The moving jaw of a pipe clamp rides on a slide, guided by cross pins that run in straight slots of two aluminium plates. This piece goes between pin and slot.

- Slot: 12 mm wide in an 8 mm plate, with 4.2 mm corner radii at its square ends. The piece also stops the slide there.
- Pin: 8 mm, across the slot's middle; at some places it is pressed in.
- The slide's leg runs 1 mm outside the plate's face and must not rub on it.
- The slot's ends allow for a piece 14 mm long.
- Load: 185 N against the slot's side; up to 1,200 N shared by four pieces at the stops.
- 6 mm/s, wet and gritty, no regular greasing.
- 800 a year.

Without regular grease in dirty water, the sliding piece should be a plastic that takes up little water. I mill it from acetal, since 800 a year of so simple a block does not call for a mould.

The body is 11.9 × 14 mm, which leaves 0.1 mm in the slot, and it is 7 mm deep so that it stays inside the plate. Its corners repeat the slot's 4.2 mm radius, so the end stop bears over the full width: 1,200 N on four pieces is about 4 MPa. Along the side, 5.6 mm of flat by 7 mm carries 185 N, or 4.7 MPa, which is modest at this speed.

A flange of 16 × 16 mm and 0.9 mm thick lies between plate and leg. It fills the 1 mm gap with 0.1 mm to spare and keeps metal off metal. The 8 mm hole goes right through.

The model, in CadQuery:

```python
"""Liner."""

import cadquery as cq

PLATE_T = 8
PIN_D = 8
SLOT_W, LINER_L, LINER_R, LINER_FLANGE, LINER_RIM = 12, 14, 4.2, 0.9, 2

LINER_DEPTH = PLATE_T - 1

flange = (
    cq.Workplane("XY")
    .rect(SLOT_W + 2 * LINER_RIM, LINER_L + 2)
    .extrude(LINER_FLANGE)
    .edges("|Z")
    .fillet(3)
)

liner = (
    cq.Workplane("XY")
    .rect(SLOT_W - 0.1, LINER_L)
    .extrude(-LINER_DEPTH)
    .edges("|Z")
    .fillet(LINER_R)
    .union(flange)
    .faces(">Z")
    .workplane(origin=(0, 0, LINER_FLANGE))
    .hole(PIN_D)
)

result = liner
```
